Design the hub that passes a holding brake's torque, 5.2 N m, from its friction disc to the motor shaft. The disc must slide on it by 0.2 mm each time the brake lifts.

Datum is the shaft shoulder, rearward positive. Behind it the shaft is 20 mm, with a 6 × 6 × 14 parallel key sunk 3.5 mm, and a circlip groove that begins at 14. The disc is phenolic; its web, 2.8 mm thick, lies from 10.9 to 13.7, and its opening will be moulded to suit you. A fixed plate with a 42 mm bore surrounds you from 5.8 to 9.8.

The brake arrives as a closed unit from the rear and is turned by hand until it engages, out of sight. It runs dry, with some brake dust. 4,000 a year.

The disc has to slide under little force yet carry torque on a thin phenolic web, so the load is spread over many teeth. With module 1.5 and 24 teeth the pitch circle is 36 mm, and 5.2 N m becomes 289 N shared round the rim. The tips reach 39 mm and clear the plate's 42 mm bore by 1.5 mm a side.

The hub is turned from C45 bar, its keyway is broached, and the teeth are hobbed on the finished bore so that they run true to the shaft.

The length of 14 mm fills the space between shoulder and circlip. The keyway is 2.8 mm deep and leaves 3 mm of steel under the tooth roots. On the key's straight 8 mm the pressure is 520 N / 20 mm² = 26 N/mm².

A 1 mm chamfer on the tooth ends lets the unseen disc find its way on. The web overlaps the rear chamfer by 0.7 mm, which the low tooth load allows.

The part in build123d (millimetres):

```python
"""Brake hub."""

import math
from build123d import *

LEAD_IN = 0.5


def polar(radius, angle):
    return radius * math.cos(math.radians(angle)), radius * math.sin(math.radians(angle))


def spaced(count, first=0):
    return [first + 360 / count * k for k in range(count)]


MESH_LEAD_IN = 1
HUB_L = 14
HUB_BORE = 20
HUB_MODULE = 1.5
HUB_TEETH = 24
HUB_PRESSURE = 20
KEY_W = 6
KEY_HUB_DEPTH = 2.8


def outline(points, plane=Plane.XY):
    """A face from corners (x, y) or (x, y, radius)."""
    with BuildSketch(plane) as sketch:
        with BuildLine():
            Polyline(*[p[:2] for p in points], close=True)
        make_face()
        for x, y, radius in (p for p in points if len(p) > 2):
            fillet(sketch.vertices().sort_by_distance((x, y, 0))[0], radius)
    return sketch.sketch


def half_section(points):
    return outline([(p[0] / 2, *p[1:]) for p in points], Plane.XZ)


def tube_section(bore, outside, length, chamfer_out=0, chamfer_in=0):
    outer = [(outside - 2 * chamfer_out, 0), (outside, chamfer_out), (outside, length - chamfer_out), (outside - 2 * chamfer_out, length)]
    inner = [(bore + 2 * chamfer_in, length), (bore, length - chamfer_in), (bore, chamfer_in), (bore + 2 * chamfer_in, 0)]
    return list(dict.fromkeys(outer + inner))


def gear_outline(z, play=0):
    """The brake hub's involute teeth; play moves each flank out by its own size, and root and tip by three times that."""
    pitch_r = HUB_MODULE * HUB_TEETH / 2
    base = pitch_r * math.cos(math.radians(HUB_PRESSURE))
    root, tip = pitch_r - 1.25 * HUB_MODULE + play * 3, pitch_r + HUB_MODULE + play * 3
    involute = lambda r: math.degrees(math.tan(a := math.acos(min(base / r, 1))) - a)
    half = lambda r: 90 / HUB_TEETH + involute(pitch_r) - involute(r) + math.degrees(play / r)
    with BuildSketch(Plane.XY.offset(z)) as sketch:
        with BuildLine():
            for angle in spaced(HUB_TEETH):
                for side in (-1, 1):
                    Line(polar(root, angle + side * half(root)), polar(base, angle + side * half(base)))
                    ThreePointArc(*[polar(r, angle + side * half(r)) for r in (base, pitch_r, tip)])
                ThreePointArc(polar(tip, angle - half(tip)), polar(tip, angle), polar(tip, angle + half(tip)))
                ThreePointArc(*[polar(root, angle + a) for a in (half(root), 180 / HUB_TEETH, 360 / HUB_TEETH - half(root))])
        make_face()
    return sketch.sketch


with BuildPart() as hub:
    extrude(gear_outline(0), HUB_L, dir=(0, 0, 1))
    revolve(half_section(tube_section(HUB_BORE, HUB_MODULE * (HUB_TEETH + 2) + 0.01, HUB_L, MESH_LEAD_IN, LEAD_IN)), Axis.Z, mode=Mode.INTERSECT)
    Box(HUB_BORE / 2 + KEY_HUB_DEPTH, KEY_W, HUB_L, align=(Align.MIN, Align.CENTER, Align.MIN), mode=Mode.SUBTRACT)

result = hub.part
```
